- Holds a small loudspeaker upright on a robot's deck, facing forward, and guards its cone from fingers and pencils.
- Datum: y rearward from this part's front face, z up from the deck, in mm.
- Loudspeaker: 18 in diameter, 3.5 deep, sound to the front, its axis at z = 11.3.
- Deck: flat from y = 0.6 rearward, with a hole for one M2 screw at y = 6.6.
- Behind lies a battery with a round side: radius 11.6, its axis across the robot at y = 17.7, z = 13.6. The loudspeaker must not touch it.
- Load: a 15 N push rearward at the loudspeaker's centre.
- 1,000 a year; indoor use, handled by students.

The battery's side comes to 6.1 mm behind the front face, and the loudspeaker takes 3.5 mm of that, so the guard must be thin. I use 0.91 mm stainless 304, cut by laser with one bend. With 0.3 mm of gauze between them, the loudspeaker's back is at 4.7 mm, with 1.4 mm to spare.

The guard is a 20 mm disc, and the loudspeaker is glued behind it. Its 52 holes of 1.4 mm, at 2.3 mm pitch, open a quarter of the disc and keep fingers out. Alone they wouldn't protect the cone from a sharp pencil: its point widens by about 0.35 mm per mm, so it would go 1.4 / 0.35 = 4 mm in, or 3 mm past the sheet, and the cone would lie only 0.5 to 1.4 mm behind the sheet. So a disc of stainless gauze, 18 mm across and 0.3 mm thick with 0.2 mm openings, lies between the guard and the loudspeaker's rim. The point goes 0.2 / 0.35 = 0.6 mm into the gauze, or 0.3 mm past it, and the cone lies at least 0.5 mm behind it. Glue rolled on the guard's back holds the gauze between the holes too, so that a pencil can't bulge it onto the cone. The program draws the gauze as a plain disc, in one with the guard; the laser's flat pattern leaves it out. The row that would lie beside the bend is left out.

A neck 12 mm wide bends into a foot 9.6 mm long. The push gives 15 x 11.3 = 170 N mm. At the 2.2 mm screw hole 9.8 mm of width remains, so the stress is about 125 MPa; this steel yields above 200.

CAD program (FreeCAD, mm):

```python
"""Speaker grille."""

import math
import FreeCAD as App
import Part
from FreeCAD import Vector

EDGE_R = 1
SPEAKER_UP = 11.3
GRILLE_D, GRILLE_T, GRILLE_HOLE, GRILLE_PITCH, GRILLE_NECK = 20, 0.91, 1.4, 2.3, 12
GRILLE_FOOT, GRILLE_SCREW, M2_HOLE = 9.6, 6.6, 2.2
GAUZE_D, GAUZE_T = 18, 0.3  # stainless, with 0.2 mm openings that stop a pencil's point
GRILLE_HOLES = [(GRILLE_PITCH * (i + j / 2), GRILLE_PITCH * j * math.sqrt(3) / 2) for j in range(-3, 5) for i in range(-4, 5) if i * i + i * j + j * j <= 13]  # no row beside the bend

bend = 2 * GRILLE_T
side = GRILLE_NECK / 2
along_y = Vector(0, 1, 0)

# disc and neck
neck_top = SPEAKER_UP - math.sqrt((GRILLE_D / 2) ** 2 - side ** 2)
p1 = Vector(-side, 0, neck_top)
p2 = Vector(-side, 0, bend)
p3 = Vector(side, 0, bend)
p4 = Vector(side, 0, neck_top)
outline = Part.Wire([
    Part.LineSegment(p1, p2).toShape(),
    Part.LineSegment(p2, p3).toShape(),
    Part.LineSegment(p3, p4).toShape(),
    Part.Arc(p4, Vector(0, 0, SPEAKER_UP + GRILLE_D / 2), p1).toShape(),
])
grille = Part.Face(outline).extrude(along_y * GRILLE_T)
grille = grille.cut([Part.makeCylinder(GRILLE_HOLE / 2, GRILLE_T, Vector(x, 0, SPEAKER_UP + z), along_y) for x, z in GRILLE_HOLES])

# foot
outer_mid = bend - bend * math.sqrt(0.5)
inner_mid = bend - GRILLE_T * math.sqrt(0.5)
f1 = Vector(-side, 0, bend)
f2 = Vector(-side, bend, 0)
f3 = Vector(-side, GRILLE_FOOT, 0)
f4 = Vector(-side, GRILLE_FOOT, GRILLE_T)
f5 = Vector(-side, bend, GRILLE_T)
f6 = Vector(-side, GRILLE_T, bend)
profile = Part.Wire([
    Part.Arc(f1, Vector(-side, outer_mid, outer_mid), f2).toShape(),
    Part.LineSegment(f2, f3).toShape(),
    Part.LineSegment(f3, f4).toShape(),
    Part.LineSegment(f4, f5).toShape(),
    Part.Arc(f5, Vector(-side, inner_mid, inner_mid), f6).toShape(),
    Part.LineSegment(f6, f1).toShape(),
])
foot = Part.Face(profile).extrude(Vector(GRILLE_NECK, 0, 0))
grille = grille.fuse(foot).removeSplitter()

corners = [e for e in grille.Edges if e.CenterOfMass.y > GRILLE_FOOT - 0.01 and abs(e.CenterOfMass.x) > side - 0.01]
grille = grille.makeFillet(EDGE_R, corners)
grille = grille.cut(Part.makeCylinder(M2_HOLE / 2, GRILLE_T + 2, Vector(0, GRILLE_SCREW, -1)))

# gauze, glued on behind the holes; its mesh is not drawn
gauze = Part.makeCylinder(GAUZE_D / 2, GAUZE_T, Vector(0, GRILLE_T, SPEAKER_UP), along_y)

result = grille.fuse(gauze).removeSplitter()
Part.show(result)
```
